We need a clamp that holds a glass prism down on its seat inside binoculars. Measure from the axis and top face of a 4.4 mm post, which has an M2 tapped hole. The prism's ridge, a flat 1.3 mm wide, has its middle 12.4 mm away and its top 0.5 mm below the post's; a glued pad, 6 mm across and 0.5 mm thick, fills that gap. The ridge runs within 14° of the line from the post. On the same line the housing wall has a slot, open from 0.03 to 0.83 mm above the post's top and ending 24.3 mm out.

The prism weighs 18 g and must stay seated through knocks of 80 g, so press with at least 15 N. The sloping faces reflect, and nothing may touch them. There is only one screw. We use 16,000 a year.

Eighty g on 18 g is 14 N, and the force must last, so this is a leaf of 0.4 mm spring steel, blanked, bent and blackened. A 2.2 mm hole takes the screw; the far end is a tongue that hooks under the top of the wall slot.

The strip is 4.4 mm wide, swelling to 6 mm to back the pad. It ends at 24.2 mm, 0.1 mm short of the slot's end. A knee at 16 mm lifts the tongue 3°, which brings its tip up to the slot's upper face.

That is the fitted shape. Before fitting, the tongue is bent 10° further, about 1.45 mm at the tip. Beam working, with the pad's middle as the support, gives 7 N at the tongue and 17 N on the pad, at some 550 MPa beside the pad. The pad's length and the wider middle raise force and stress; spring steel leaves room for that, but the real figures are to be tested.

CAD program (CadQuery, mm):

```python
"""Prism clamp."""

import math
import cadquery as cq

PRISM_L = 36
SHIFT = PRISM_L / 2  # each prism moves the beam by SHIFT

# Places in the body: u from the middle beam toward the objective, v toward the eyepiece.
RIDGE = (SHIFT / 2, 0)
M2_FREE = 2.2
POST = (12, 12)
CLAMP_L = 24.2
CLAMP_W = 4.4
CLAMP_T = 0.4
PAD_D = 6
KNEE_AT = 16
KNEE_R = 2
TONGUE_ANGLE = 3
TONGUE_RISE = (CLAMP_L - KNEE_AT) * math.tan(math.radians(TONGUE_ANGLE))
PAD_AT = math.dist(RIDGE, POST)


def clamp_outline():
    return (
        cq.Workplane("XY")
        .moveTo((CLAMP_L - CLAMP_W / 2) / 2, 0)
        .slot2D(CLAMP_L + CLAMP_W / 2, CLAMP_W)
        .moveTo(0, 0)
        .circle(M2_FREE / 2)
        .extrude(CLAMP_W, both=True)
        .moveTo(PAD_AT, 0)
        .circle(PAD_D / 2)
        .extrude(CLAMP_W, both=True)
        .edges("|Z")
        .filter(lambda e: abs(e.Center().x - PAD_AT) < PAD_D / 2 and abs(e.Center().y) > 1)
        .fillet(CLAMP_W / 2)
    )


# Side view of the bent strip, with a rounded tip
sin_a = math.sin(math.radians(TONGUE_ANGLE))
cos_a = math.cos(math.radians(TONGUE_ANGLE))
bend_x = KNEE_AT - (KNEE_R + CLAMP_T / 2) * math.tan(math.radians(TONGUE_ANGLE / 2))
bend_z = KNEE_R + CLAMP_T
tip_z = TONGUE_RISE + CLAMP_T / 2

strip = (
    cq.Workplane("XZ")
    .moveTo(-CLAMP_W, 0)
    .lineTo(bend_x, 0)
    .tangentArcPoint((bend_x + bend_z * sin_a, bend_z * (1 - cos_a)), relative=False)
    .lineTo(CLAMP_L + CLAMP_T / 2 * sin_a, tip_z - CLAMP_T / 2 * cos_a)
    .tangentArcPoint((CLAMP_L - CLAMP_T / 2 * sin_a, tip_z + CLAMP_T / 2 * cos_a), relative=False)
    .lineTo(bend_x + KNEE_R * sin_a, bend_z - KNEE_R * cos_a)
    .tangentArcPoint((bend_x, CLAMP_T), relative=False)
    .lineTo(-CLAMP_W, CLAMP_T)
    .close()
    .extrude(PAD_D, both=True)
)

result = strip.intersect(clamp_outline())
```
